- Half-thickness link of a building-block kit. Here two lie face to face as the middle layers of a mudguard blade.
- Datum: centre of its first hole, on a cross axle 4.8 mm over the arms, arms 1.8 mm thick. The link must keep its angle on that axle.
- Other models use a second such axle at 16 mm and a friction pin at 8 mm, which needs a 4.9 mm hole with mouths of 6.2 × 0.8 mm.
- Two links share an 8.2 mm gap between neighbours.
- The blade is set by hand; the axle's far end slips at about 20 N mm, so no more than that reaches a link.
- 240,000 a year.

Two links in an 8.2 mm gap means 3.8 mm each, with a little play. The holes follow from the use: cross holes at both ends, which key the link to its axle, and a round pin hole between them.

Torque is small. The axle slips at 20 N mm, and even if one link took it all, the couple across the 4.8 mm arms would be about 4 N. ABS will do.

I make it 7.4 mm wide with full round ends, so a blade turned to any angle shows no corner. At this thickness it needs no pockets between the holes. The pin hole keeps its 0.8 mm counterbores on both faces, which leaves 2.2 mm to guide the pin. The cross holes are tightest at mid-thickness, where the tool parts, so both halves draw cleanly.

CAD program (OpenSCAD, mm):

```openscad
// Thin link.

$fn = 96;

PITCH = 8;
BEAM_W = 7.4;
THIN_T = 3.8;
HOLE = 4.9;
CBORE = 6.2;
CBORE_H = 0.8;
AXLE = 4.8;
ARM = 1.8;
AXLE_GRIP = 0.03;
DRAFT = 0.6;
SLOPE = tan(DRAFT);
eps = 0.01;

count = 3;
crosses = [0, 2];
pins = [1];
thick = THIN_T;
corner = BEAM_W / 2;

// A round boss, widest at the parting line at z = 0 and drafted up and down.
module post(r, half) {
    for (way = [0, 1])
        mirror([0, 0, way])
            cylinder(h = half, r1 = r, r2 = r - SLOPE * half);
}

// Pin hole along z, counterbored at both ends and narrowest in the middle.
module pin_hole(half) {
    z = half - CBORE_H;
    rotate_extrude()
        polygon([
            [0, -half - 0.1],
            [CBORE / 2, -half - 0.1],
            [CBORE / 2 - 0.05, -z],
            [HOLE / 2 + SLOPE * z, -z],
            [HOLE / 2, 0],
            [HOLE / 2 + SLOPE * z, z],
            [CBORE / 2 - 0.05, z],
            [CBORE / 2, half + 0.1],
            [0, half + 0.1]
        ]);
}

// Cross hole along z that grips an axle at its waist. In the kit's round ABS bush,
// 7.2 mm across, the same grip leaves a lasting 17 MPa in the wall.
module cross_hole(half, grip = AXLE_GRIP) {
    r = (AXLE - grip) / 2;
    end = half + eps;
    tip = end + eps;
    inner = (ARM - grip) / 2 + SLOPE * tip;

    difference() {
        rotate_extrude()
            polygon([
                [0, -end],
                [r + SLOPE * end, -end],
                [r, 0],
                [r + SLOPE * end, end],
                [0, end]
            ]);

        // the four corners between the arms
        for (a = [0 : 90 : 270])
            rotate([0, 0, a])
                hull()
                    for (x = [inner, AXLE], y = [inner, AXLE])
                        translate([x, y, 0])
                            post(SLOPE * tip, tip);
    }
}

difference() {
    hull()
        for (i = [0, count - 1])
            translate([i * PITCH, 0, 0])
                post(corner, thick / 2);

    for (i = crosses)
        translate([i * PITCH, 0, 0])
            cross_hole(thick / 2);

    for (i = pins)
        translate([i * PITCH, 0, 0])
            pin_hole(thick / 2);
}
```
